- Closes the open face of a small lock case and keeps lever, spring and bolt in.
- Datum: the key's axis, x sideways, y up.
- Case: 30 wide, foot at y = -7.5. A top plate overhangs with its underside at y = 13.9.
- Four cast pegs, 1.6 across, at x = ±12.5, y = -4.5 and 11.5. Their ends are spread into heads 0.6 high.
- Key: barrel 4.2 across, with a bit 2.4 thick that reaches 5.5 below the axis. The case guides the key's tip on a post; this part should steady the barrel as well.
- Between the case's face and the wood in front of it there is 1.6, peg heads included.
- Finger loads only; indoor use; 5,000 a year.

With 0.6 mm taken by the peg heads, 1 mm is left for the plate. I use 0.8 mm brass sheet, which keeps 0.2 mm clear of the wood. Brass runs well against a turning key and doesn't rust.

The plate is 30 x 21.25 mm, and its upper edge stops 0.15 mm under the case's top plate so that it drops in freely. The round part of the keyhole is 4.5 mm, close enough to the 4.2 mm barrel to serve as its second bearing. The slot below is 3.2 mm wide and reaches 6 mm down, which lets the bit through.

The four peg holes are 1.8 mm. Every web is at least 1.35 mm, well over the sheet's thickness, so holes and outline can be punched in one stroke. That keeps the keyhole true to the pegs.

The part in OpenSCAD (millimetres):

```openscad
// Lock cover.

$fn = 96;

KEY_DROP = 15.5;
KEY_SLOT = [3.2, 6];
SELVEDGE = [48, 8, 1.5];
SELVEDGE_SUNK = 0.1;
CASE_WIDTH = 30;
CASE_FOOT = -7.5;
COVER = 0.8;
PEG = 1.6;
PEGS = [for (x = [-12.5, 12.5], z = [-4.5, 11.5]) [x, z]];
BOLT_PLAY = 0.15;
BARREL = 4.2;
CASE_TOP = KEY_DROP - SELVEDGE_SUNK - SELVEDGE[2];

module rounded_rect(size, r) {
    offset(r) offset(delta = -r) square(size, center = true);
}

module keyhole(eye) {
    circle(d = eye);
    translate([0, -KEY_SLOT[1] / 2]) rounded_rect(KEY_SLOT, 0.5);
}

module pegs() {
    for (p = PEGS) translate(p) circle(r = PEG / 2 + 0.1);
}

linear_extrude(COVER) difference() {
    translate([0, (CASE_TOP - BOLT_PLAY + CASE_FOOT) / 2])
        rounded_rect([CASE_WIDTH, CASE_TOP - BOLT_PLAY - CASE_FOOT], 1);
    keyhole(BARREL + 2 * BOLT_PLAY);  // the key's second bearing
    pegs();
}
```
